This piece bounds one side of the liquid slot in a spectrophotometer cell; two face each other, so we need 6,000 a year.

Datum: centre of the cell's underside, z up. A quartz floor, 2.5 mm thick, ends at x = 2 mm, and the slot's side must continue that plane past the top of the liquid at z = 25. The cell's outside is at x = 6.25. Quartz windows close the front and rear at y = ±5. At z = 45 a quartz block, 12.5 mm square, sits on top and needs at least 0.9 mm of flat seat along this side. Its round opening is 9.4 mm across at the underside, centred on the cell, and pipette tips come down through it and must find the slot without catching.

Users hold the cell here. Expect acetone, acids and autoclaving at 121 °C.

The bar fills the space it is given: 10 mm between the windows, 45 mm tall and 6.25 − 2 = 4.25 mm thick. Quartz glass matches the neighbours' expansion when the cell is fused and autoclaved.

A square upper end would leave a ledge under the opening that stops tips and holds drops. I bevel the inner top edge at 30° from upright, 3 mm deep and 5.2 mm tall. The slope starts at z = 39.8, well above the liquid. It ends at x = 5, outside the opening's 4.7 mm radius, so a drop from the edge lands on the slope.

That leaves a 1.25 mm rim. The outer top and bottom edges are broken by 0.2 mm against chipping, so 1.05 mm of flat seat remains.

The bar is sawn from 5 mm plate. Only the inner face and bevel are polished, as they touch the sample. The outside stays matt, which costs less and marks where to hold.

The model, in build123d:

```python
"""Side wall. Frosted bar, lying on its outer face. The origin is the middle of its outer bottom edge; y runs up the cell, z towards the slot. Its width is the light path; the inner face and the funnel's bevel are polished."""

from math import radians, tan
from build123d import *

SIDE = 12.5
HEIGHT = 45
LIGHT_PATH = 10
SLOT_W = 4
FUNNEL_W = 10
FUNNEL_ANGLE = 30  # from upright
EDGE_BREAK = 0.2
WALL_T = (SIDE - SLOT_W) / 2
RIM_T = (SIDE - FUNNEL_W) / 2
FUNNEL_H = (WALL_T - RIM_T) / tan(radians(FUNNEL_ANGLE))
LYING = (Align.CENTER, Align.MIN, Align.MIN)

with BuildPart() as wall:
    Box(LIGHT_PATH, HEIGHT, WALL_T, align=LYING)
    inner = wall.faces().sort_by(Axis.Z)[-1]
    chamfer(inner.edges().sort_by(Axis.Y)[-1], FUNNEL_H, WALL_T - RIM_T, reference=inner)
    chamfer(wall.edges().filter_by(Axis.X).group_by(Axis.Z)[0], EDGE_BREAK)

result = wall.part
```
